Please design the fixed member of a linkage seatpost. Datum: centre of its lower end, y up the shank, x forward.

- Frame: 27.2 mm seat tube. At least 75 mm inserted, marked, plus 110 mm of height adjustment.
- Rear link: pivot at (-22.5, 250), 20 mm over its bush flanges; its end sweeps 10.5 mm below the pivot. The 8 mm pin spans 36 mm, with an 11 mm countersunk head at each side. Its near end (+z) stops on a floor 4 mm thick, through which an M5 screw, whose head is the near one, clamps it.
- Stop pad: 3 mm thick, 19.2 × 21.5 mm, face at x = -14.5, lower edge at y = 237.5.
- Front link: pivot at (14.1, 271.6), a 20.2 mm fork with eyes of 8 mm radius, turning on two 10 mm bushes with 1 mm flanges.
- Rubber spring: bears above the rear pivot on a hollow of 20 mm radius about (-20, 278.5).

Loads: 247 N·m at the collar, 5.5 kN at the rear pivot, 3.9 kN at the front. Wet, salty roads. 30,000 a year.

The bending moment and the two pivots decide this part. I make shank and yoke as one 7075-T6 forging, so no joint sits where the bending is high, then turn, deep drill, mill and anodise it.

The shank is 27.15 mm with a 21 mm bore: 247,000/1,261 mm³ = 196 MPa, against about 460 MPa yield. It runs straight for 214 mm. The mark at 86 mm leaves 128 mm of adjustment, and is only 0.05 mm deep with a rounded section, to keep the notch mild.

The bore's drill point ends at y = 228, 9 mm short of the rear slot, so the yoke's root stays solid. That slot is 20.2 mm wide between ears 36 mm over all. Its floor at x = -11.5 takes the pad. The front lug is milled to 18 mm, which with two flanges leaves 0.2 mm in the fork. The flare between shank and yoke grows in small steps, for the die and for the stress.

CAD program (FreeCAD, mm):

```python
"""Post."""

import FreeCAD as App
import Part
from FreeCAD import Vector
from math import acos, atan2, cos, degrees, hypot, radians, sin, tan


def step(point, length, angle):
    return (point[0] + length * cos(radians(angle)), point[1] + length * sin(radians(angle)))


SPAN, SPAN_ANGLE = 42.5, 30.5
REAR_PIVOT = (-22.5, 250)
FRONT_PIVOT = step(REAR_PIVOT, SPAN, SPAN_ANGLE)
WIDE, NARROW = 36, 18  # over the ears, and over the inner members
EYE, SMALL_EYE = 8, 7.5  # radii
DRAFT, EDGE = 2, 1
STOCK = 1  # on each milled face of the lug; the shank is drawn at its turned size
BUSH_BORE = 8
BUSH_D = 10
FLANGE_T = 1
END_PLAY = 0.2
FORK = NARROW + 2 * FLANGE_T + END_PLAY
CAP_D = 11
CAP_RIM = 0.3
SINK_D = CAP_D + 2 * CAP_RIM
SCREW_HOLE = 5.3
EAR_FLOOR = 4
SHANK = 27.15  # for a 27.2 seat tube: +0/-0.1
SHANK_L, SHANK_CHAMFER = 214, 0.8
BORE, BORE_DEPTH, BORE_CHAMFER, DRILL_POINT = 21, 222, 0.5, 118
MARK_AT, MARK_FROM, MARK_TO, MARK_DEPTH, MARK_R = 86, -45, 15, 0.05, 2
STOP, PAD_T = 8, 3  # rear pivot to the face of the stop pad, which lies on the floor of the slot
SLOT_FROM, SLOT_R = 237.5, 4.5
SHOULDER = 263
FLARE_STEP, FLARE_DRAFT = 5, 3
FLARE = [  # sections above the shank: rear x, front x, half width, rear and front corner radius
    (-13.7, 13.6, 13.7, 13, 13), (-14, 13.6, 14.1, 12.7, 12.8), (-15, 13.7, 14.9, 12, 12.5), (-17.5, 13.9, 16.1, 10, 11.7),
    (-21.7, 14.3, 17.4, 7, 10.3), (-27.3, 14.9, 18.2, 4, 8.6), (-31.2, 15.7, 18.5, 2.5, 7), (-32.5, 16.6, 18.5, 2.5, 5.6),
    (-33, 17.7, 18.5, 2.5, 4.4), (-33, 19, 18.5, 2.5, 3.5)]
YOKE = [(*REAR_PIVOT, EYE), (-28, 205, 2), (26, 205, 2), (26, 261.5, 2), (1, 245.5, 18), (-20, 278.5, -20)]
LUG = [(*FRONT_PIVOT, SMALL_EYE), (5, 267, 3), (5.5, 257, 3), (11, 256, 3)]
RAMP, RAMP_W = [(6, 268, 2.5), (-7, 258.5, 2.5), (6, 257, 2.5)], 14  # behind the lug, under the rubber spring

ORIGIN, Y_AXIS, Z_AXIS = Vector(0, 0, 0), Vector(0, 1, 0), Vector(0, 0, 1)


def belt(circles):
    """The runs of a belt round the circles: from, to, direction of the normal, and wrap round the second circle."""
    pairs = list(zip(circles, circles[1:] + circles[:1]))
    normals = [degrees(atan2(b[1] - a[1], b[0] - a[0]) - acos((a[2] - b[2]) / hypot(b[0] - a[0], b[1] - a[1])))
               for a, b in pairs]
    return [(a, b, leave, (after - leave) % 360 - (360 if b[2] < 0 else 0))
            for (a, b), leave, after in zip(pairs, normals, normals[1:] + normals[:1])]


def corner(x, half, r, draft):
    """Start, middle and end of the round between a drafted side, at x on the centre line, and the top."""
    slope = radians(draft)
    lean = half * tan(slope)
    # distance from the corner to the ends of its round
    cut = r * tan((radians(90) - slope) / 2)
    a = (x - lean + cut * sin(slope), half - cut * cos(slope))
    b = (x - lean - cut, half)
    return [a, step((b[0], half - r), r, (90 + draft) / 2), b]


def slab(circles, width, edge=EDGE):
    """A forged plate, drafted both ways from XY, with round edges."""
    rim = corner(0, width / 2, edge, DRAFT)
    profile = [(x, -z) for x, z in reversed(rim)] + [(0, 0)] + rim

    def place(circle, point, angle):
        return Vector(*step(circle, circle[2] + point[0], angle), point[1])

    faces, outline = [], []
    for a, b, leave, wrap in belt(circles):
        p = [place(b, point, leave) for point in profile]
        back = place(a, (0, 0), leave) - place(b, (0, 0), leave)
        for curve in (Part.Arc(p[0], p[1], p[2]), Part.LineSegment(p[2], p[3]),
                      Part.LineSegment(p[3], p[4]), Part.Arc(p[4], p[5], p[6])):
            side = curve.toShape()
            faces.append(side.extrude(back))
            faces.append(side.revolve(Vector(b[0], b[1], 0), Z_AXIS, wrap))
        outline.append(Part.LineSegment(p[6] + back, p[6]).toShape())
        outline.append(Part.Arc(p[6], place(b, rim[2], leave + wrap / 2), place(b, rim[2], leave + wrap)).toShape())
    top = Part.Face(Part.Wire(outline))
    skin = Part.makeCompound(faces + [top, top.translated(Vector(0, 0, -width))])
    skin.sewShape()
    return Part.makeSolid(skin.Shells[0])


def turned(profile, axis):
    """A solid of revolution from points (radius, height along the axis)."""
    points = [Vector(r, 0, 0) + axis * h for r, h in profile]
    return Part.Face(Part.makePolygon(points + points[:1])).revolve(ORIGIN, axis, 360)


def axle_hole():
    """The bore through the far ear and into the near one, with the screw's hole and two countersinks."""
    cone = (WIDE - SINK_D) / 2  # height of the countersink's tip; from there its radius grows as fast as its height
    profile = [
        (0, -WIDE / 2 - 1),
        (SINK_D / 2 + 1, -WIDE / 2 - 1),
        (BUSH_BORE / 2, -cone - BUSH_BORE / 2),
        (BUSH_BORE / 2, WIDE / 2 - EAR_FLOOR),
        (SCREW_HOLE / 2, WIDE / 2 - EAR_FLOOR),
        (SCREW_HOLE / 2, cone + SCREW_HOLE / 2),
        (SINK_D / 2 + 1, WIDE / 2 + 1),
        (0, WIDE / 2 + 1),
    ]
    return turned(profile, Z_AXIS)


def flare_section(y, rear, front, half, rear_r, front_r):
    front_round = corner(front, half, front_r, FLARE_DRAFT)
    rear_round = [(-x, z) for x, z in reversed(corner(-rear, half, rear_r, FLARE_DRAFT))]
    upper = [Vector(x, y, z) for x, z in [(front, 0), *front_round, *rear_round, (rear, 0)]]
    lower = [Vector(p.x, y, -p.z) for p in reversed(upper)]
    edges = []
    for p in (upper, lower):
        edges += [
            Part.LineSegment(p[0], p[1]).toShape(),
            Part.Arc(p[1], p[2], p[3]).toShape(),
            Part.LineSegment(p[3], p[4]).toShape(),
            Part.Arc(p[4], p[5], p[6]).toShape(),
            Part.LineSegment(p[6], p[7]).toShape(),
        ]
    return Part.Wire(edges)


def post_forging():
    splits = [0, 2, 88, 92, 178, 180, 182, 268, 272, 358, 360]
    neck = Part.Wire([Part.makeCircle(SHANK / 2, ORIGIN, Z_AXIS, a, b) for a, b in zip(splits, splits[1:])])
    neck.Placement = App.Placement(Vector(0, SHANK_L, 0), App.Rotation(Vector(1, 0, 0), 90))
    sections = [neck, *[flare_section(SHANK_L + n * FLARE_STEP, *row) for n, row in enumerate(FLARE, 1)]]
    flare = Part.makeLoft(sections, True, False, False, 8)
    shank = Part.makeCylinder(SHANK / 2, SHANK_L, ORIGIN, Y_AXIS)
    return (
        flare.common(slab(YOKE, WIDE))
        .fuse(slab(LUG, NARROW + 2 * STOCK))
        .fuse(slab(RAMP, RAMP_W))
        .fuse(shank)
    )


# bore and the chamfers of the end
point = BORE / 2 / tan(radians(DRILL_POINT / 2))
bore = turned(
    [(0, 0), (BORE / 2 + BORE_CHAMFER, 0), (BORE / 2, BORE_CHAMFER), (BORE / 2, BORE_DEPTH), (0, BORE_DEPTH + point)],
    Y_AXIS)
end_chamfer = turned(
    [(SHANK / 2 - SHANK_CHAMFER, 0), (SHANK, 0), (SHANK, SHANK / 2 + SHANK_CHAMFER)],
    Y_AXIS)

# slot for the rear link
slot = Part.makeBox(30, 40, FORK, Vector(REAR_PIVOT[0] + STOP + PAD_T - 30, SLOT_FROM, -FORK / 2))
slot = slot.makeFillet(SLOT_R, [e for e in slot.Edges if e.BoundBox.XLength > 1])

# faces of the lug
lug_faces = [
    Part.makeBox(40, 30, WIDE, Vector(FRONT_PIVOT[0] - 20, SHOULDER, side * (NARROW + WIDE) / 2 - WIDE / 2))
    for side in (1, -1)
]

bush_hole = Part.makeCylinder(BUSH_D / 2, 2 * WIDE, Vector(*FRONT_PIVOT, -WIDE))

# insertion mark
mark_circle = Part.makeCircle(MARK_R, Vector(0, MARK_AT, SHANK / 2 + MARK_R - MARK_DEPTH), Vector(1, 0, 0))
mark = Part.Face(Part.Wire([mark_circle])).revolve(ORIGIN, Y_AXIS, MARK_TO - MARK_FROM)
mark.rotate(ORIGIN, Y_AXIS, MARK_FROM)

result = post_forging()
for tool in (bore, end_chamfer, slot, *lug_faces, axle_hole().translated(Vector(*REAR_PIVOT, 0)), bush_hole, mark):
    result = result.cut(tool)

Part.show(result)
```
